- Bridge between two upright steel cheeks; carries the lug by which a sea-going float is craned.
- Datum: middle of the pad's top face, which lies level with the float's deck.
- Cheeks: 4 mm thick, outer faces at y ±50 mm, 60 mm long in x, ending under the pad.
- Lug: steel, 56 mm long in x and 12 mm thick, stands upright on the middle.
- A cover plate lies on the deck above, with a 78 x 34 mm window round the lug.
- Load: 9.9 kN through the lug in a snatch at recovery, upward or leaning up to 30° along x.
- Room: the bay's walls are 181 mm to each side.
- Wet with sea water throughout. Yearly need: 30.

The pad is a short beam between the cheeks, loaded in the middle. A straight pull bends it most: with 96 mm between the cheeks' centres, 9.9 kN bends it by 9.9 x 96/4 = 238 N m.

I make it from 316, to weld to its neighbours and stand the sea. At 72 mm wide and 12 mm thick it sees 137 MPa, against a yield of about 205. A 10 mm plate would see 198 MPa, too close.

The 72 mm length leaves 8 mm beyond each end of the lug, and the 116 mm width leaves 8 mm outside each cheek. Those are the ledges for the fillet welds. The corners are rounded to 4 mm. With no holes or machined faces, it comes off the laser ready to weld.

CAD program (build123d, mm):

```python
"""Eye pad. The origin is the middle of its underside, 12 below the brief's datum; z points up."""

import math
from build123d import *

PAD_L = 72
PAD_HALF = 58
PAD_T = 12


def outline(points):
    """A face through these corners; a third number rounds the corner."""
    runs = []
    for k, (x, y, *r) in enumerate(points):
        corner = Vector(x, y)
        a, b = ((Vector(*points[j % len(points)][:2]) - corner).normalized() for j in (k - 1, k + 1))
        if not r or not r[0]:
            runs.append([corner])
            continue
        half = math.radians(a.get_angle(b)) / 2
        reach, crown = r[0] / math.tan(half), r[0] / math.sin(half) - r[0]
        runs.append([corner + a * reach, corner + (a + b).normalized() * crown, corner + b * reach])
    edges = [Edge.make_three_point_arc(*run) for run in runs if len(run) == 3]
    edges += [Edge.make_line(a[-1], b[0]) for a, b in zip(runs, runs[1:] + runs[:1]) if (a[-1] - b[0]).length > 1e-6]
    face = Face(Wire(edges))
    return face if face.normal_at().Z > 0 else -face


def rect(x0, x1, y0, y1, r=0):
    return outline([(x0, y0, r), (x1, y0, r), (x1, y1, r), (x0, y1, r)])


def raise_(sketch, lo, hi, plane=Plane.XY, mode=Mode.ADD):
    """Extrudes a sketch, or several, from lo to hi along the plane's normal."""
    faces = sketch if isinstance(sketch, list) else [sketch]
    extrude([plane.offset(lo) * face for face in faces], hi - lo, dir=plane.z_dir, mode=mode)


with BuildPart() as pad:
    raise_(rect(-PAD_L / 2, PAD_L / 2, -PAD_HALF, PAD_HALF, 4), 0, PAD_T)

result = pad.part
```
